Ballast for a counterbalanced forklift, built up from identical pieces: seven a truck, 1,050 a year.

- Together they must weigh at least 750 kg.
- The bay is 198 mm long and 830 mm wide between welded walls. The stack may be 720 mm high.
- Two upright 20 mm rods stand in the bay on its cross centre line, 760 mm apart. They tie the stack down.
- Pieces are lowered from above by hoist on an M16 eye bolt, over rods that are already in place. One piece may weigh up to 125 kg.
- Welded walls can be a few millimetres out of true.
- Cost per kilogram matters more than looks; the bay is covered.

This is steel bought by weight, so it should be cut once and hardly touched again. Each slab is flame cut from 100 mm S235 plate, 178 x 812 mm with 15 mm corners. It weighs 112 kg, so seven make 787 kg in a stack 700 mm high. Cast iron would need a pattern and more room for the same mass.

The outline leaves 9 mm at each end and 10 mm front and back, enough for a flame-cut edge and walls that have moved in welding.

The rod holes are 25 mm for 20 mm rods, with a countersink 33 mm wide on the underside. A slab swinging on the hoist finds the rods with that mouth. The M16 lifting hole sits in the middle of the top face, 32 mm deep, so the slab hangs level and the next one lies flat on it once the eye bolt is out.

The model, in FreeCAD:

```python
"""Counterweight slab."""

import FreeCAD as App
import Part
from FreeCAD import Vector

SIDES = (-1, 1)

SLAB_L = 178
SLAB_W = 812
SLAB_T = 100
TIE_ROD_Y = 380
SLAB_HOLE, SLAB_MOUTH, LIFTING_EYE = 25, 33, (16, 32)  # a slab hangs on a DIN 580 M16 eye bolt as it is lowered over the rods

slab = Part.makeBox(SLAB_L, SLAB_W, SLAB_T, Vector(-SLAB_L / 2, -SLAB_W / 2, 0))
slab = slab.makeFillet(15, [e for e in slab.Edges if e.BoundBox.ZLength > SLAB_T / 2])

holes = []
for side in SIDES:
    at = Vector(0, side * TIE_ROD_Y, 0)
    holes.append(Part.makeCylinder(SLAB_HOLE / 2, SLAB_T, at))
    # 90 degree countersink in the underside
    holes.append(Part.makeCone(SLAB_MOUTH / 2, SLAB_HOLE / 2, (SLAB_MOUTH - SLAB_HOLE) / 2, at))
holes.append(Part.makeCylinder(LIFTING_EYE[0] / 2, LIFTING_EYE[1], Vector(0, 0, SLAB_T - LIFTING_EYE[1])))

for hole in holes:
    slab = slab.cut(hole)

result = slab.removeSplitter()
Part.show(result)
```
